- Joins a robot's wheel carrier to the steering shaft above it. Datum: steering axis, on the carrier's top face; y toward the wheel.
- Below: a carrier 110 wide, from y -55 to 29. M5 threads at y -48 (x 0, ±22.5, ±45) and at x ±45 (y -24, 0, 22). Two 4 mm dowels stand up at (±33, -36).
- Above: the shaft's collar, 58 in diameter, seats at z 14. Its 38 spigot hangs down through the joint. Six M5 threads lie on a 49 circle, the first on +x, and a 4 mm dowel hangs down at (0, -24.5).
- Worst load: the wheel pushes up with 2.6 kN at y 45, and sideways with 0.8 kN at the floor, 159 below the datum.
- Grease inside; floor dirt outside. The flat seams take anaerobic sealant.
- Needed: 160 a year.

The two seats fix the thickness at 14. I mill the plate from 6061-T6 and have it anodised, since every feature is a bore or a pocket in two flat faces.

The wheel pushes up outside the front edge, so the joint tends to open at the back. Tilting about y 29 gives about 167 N m, or 2.2 kN at the rear row, and five screws share it. Toward the shaft the most loaded screw takes about 1.3 kN. Eleven screws go in from above and six from below, each in a counterbore 5.2 deep with 8.8 of metal under its head.

The 38 bore centres the shaft, so its dowel only has to set the angle. It gets a slot that points at the axis. Of the carrier's two dowels, one has a reamed hole and the other a slot in line with it, so the scatter of their distance doesn't matter.

The part in build123d (millimetres):

```python
"""Carrier top."""

import math
from typing import NamedTuple
from build123d import *

X = Vector(1, 0, 0)
Z = Vector(0, 0, 1)
PITCH = {2.5: 0.45, 3: 0.5, 4: 0.7, 5: 0.8, 6: 1, 8: 1.25}
CLEARANCE = {2.5: 2.9, 3: 3.4, 4: 4.5, 5: 5.5, 6: 6.6}
PLAY = 0.04  # goes onto the width of each dowel slot


class Holes(NamedTuple):
    """A pattern of like holes."""

    name: str
    at: list  # their mouths
    into: Vector
    d: float  # the thread's diameter if tapped
    depth: float  # of the full diameter, or of the thread
    kind: str = "drill"  # or "tap", "ream", "slot" (a dowel's)
    through: bool = False
    counterbore: tuple = ()  # diameter, depth
    countersink: float = 0  # diameter, 90 degrees
    fine: float = 0  # pitch of a fine thread
    along: Vector = X  # the way a slot lies

    @property
    def pitch(self):
        return self.fine or PITCH[self.d]

    @property
    def core(self):
        """The drill that makes it, or that goes before its tap, reamer or end mill."""
        return round(self.d - (self.pitch - 0.01 if self.kind == "tap" else 0.1 * (self.kind != "drill")), 1)


def pair(x, *rest):
    return [(-x, *rest), (x, *rest)]


def polar(radius, angles):
    return [(radius * math.cos(math.radians(a)), radius * math.sin(math.radians(a))) for a in angles]


DOWEL_D, DOWEL_L = 4, 12  # ISO 2338
DOWEL_SLOT_W, DOWEL_SLOT_L = DOWEL_D + PLAY, 5
M5_SEAT = (9, 5.2)  # counterbore for ISO 4762 M5


def over_dowels(name, first, second):
    """An underside that goes onto two dowels: a reamed hole places it, and a slot in line with both clocks it, whatever their distance"""
    depth = DOWEL_L / 2 + 1
    return [Holes(name, [(*first, 0)], Z, DOWEL_D, depth, "ream"), Holes(f"{name}, slot", [(*second, 0)], Z, DOWEL_SLOT_W, depth, "slot")]


def clocking_slot(name, dowel, z, into):
    """A face that a spigot places: its dowel only clocks it, in a slot that points at the spigot's axis"""
    return Holes(name, [(*dowel, z)], into, DOWEL_SLOT_W, DOWEL_L / 2 + 1, "slot", along=Vector(*dowel).normalized())


SPIGOT_D = 38
COLLAR_PCD = 49
COLLAR_SCREWS, COLLAR_DOWEL = polar(COLLAR_PCD / 2, range(0, 360, 60)), (0, -COLLAR_PCD / 2)
CARRIER_R = 55
CARRIER_BACK = -55
CARRIER_FRONT = 29
CARRIER_EDGE = 8
LID_T = 14
LID_SCREWS = [(22.5 * k, -48) for k in range(-2, 3)] + pair(45, -24) + pair(45, 0)
LID_SIDE_SCREWS, LID_DOWELS = pair(45, 22), pair(33, -36)
CARRIER_TOP_HOLES = [
    Holes("screws", [(*p, LID_T) for p in LID_SCREWS + LID_SIDE_SCREWS], -Z, CLEARANCE[5], LID_T, through=True, counterbore=M5_SEAT),
    Holes("shaft screws", [(*p, 0) for p in COLLAR_SCREWS], Z, CLEARANCE[5], LID_T, through=True, counterbore=M5_SEAT),
    clocking_slot("shaft dowel", COLLAR_DOWEL, LID_T, -Z),
    *over_dowels("body dowels", *LID_DOWELS)]


def dowel_slot(h):
    with BuildSketch(Plane(h.at[0], x_dir=h.along, z_dir=h.into)) as sketch:
        SlotOverall(DOWEL_SLOT_L, h.d)
    return sketch.sketch


def drill(patterns):
    """Sinks hole patterns into the part that is being built."""
    down = (Align.CENTER, Align.CENTER, Align.MAX)
    for h in patterns:
        if h.kind == "slot":
            extrude(dowel_slot(h), h.depth, mode=Mode.SUBTRACT)
        with Locations(*(Plane(p, z_dir=-h.into) for p in h.at)):
            if h.kind != "slot":
                Cylinder(h.d / 2, h.depth, align=down, mode=Mode.SUBTRACT)
            if h.kind == "tap" and not h.through:
                Cylinder(h.core / 2, h.depth + 2 * h.pitch, align=down, mode=Mode.SUBTRACT)
            if h.kind in ("ream", "slot"):
                Cylinder(h.core / 2, h.depth + 1, align=down, mode=Mode.SUBTRACT)
            if h.counterbore:
                Cylinder(h.counterbore[0] / 2, h.counterbore[1], align=down, mode=Mode.SUBTRACT)
            if h.countersink:
                Cone(h.d / 2, h.countersink / 2, (h.countersink - h.d) / 2, align=down, mode=Mode.SUBTRACT)


def bore(plane, d, depth, lead_in=0.0):
    """Sinks a round pocket from plane into the part that is being built."""
    down = (Align.CENTER, Align.CENTER, Align.MAX)
    with Locations(plane):
        Cylinder(d / 2, depth, align=down, mode=Mode.SUBTRACT)
        if lead_in:
            Cone(d / 2, d / 2 + lead_in, lead_in, align=down, mode=Mode.SUBTRACT)


def carrier_top_outline():
    with BuildSketch() as sketch:
        with Locations((0, CARRIER_BACK)):
            Rectangle(2 * CARRIER_R, CARRIER_FRONT - CARRIER_BACK, align=(Align.CENTER, Align.MIN))
        fillet(sketch.vertices().group_by(Axis.Y)[0], CARRIER_EDGE)
    return sketch.sketch


with BuildPart() as top:
    extrude(carrier_top_outline(), LID_T)
    bore(Plane.XY.offset(LID_T), SPIGOT_D, LID_T, 0.3)
    drill(CARRIER_TOP_HOLES)

result = top.part
```
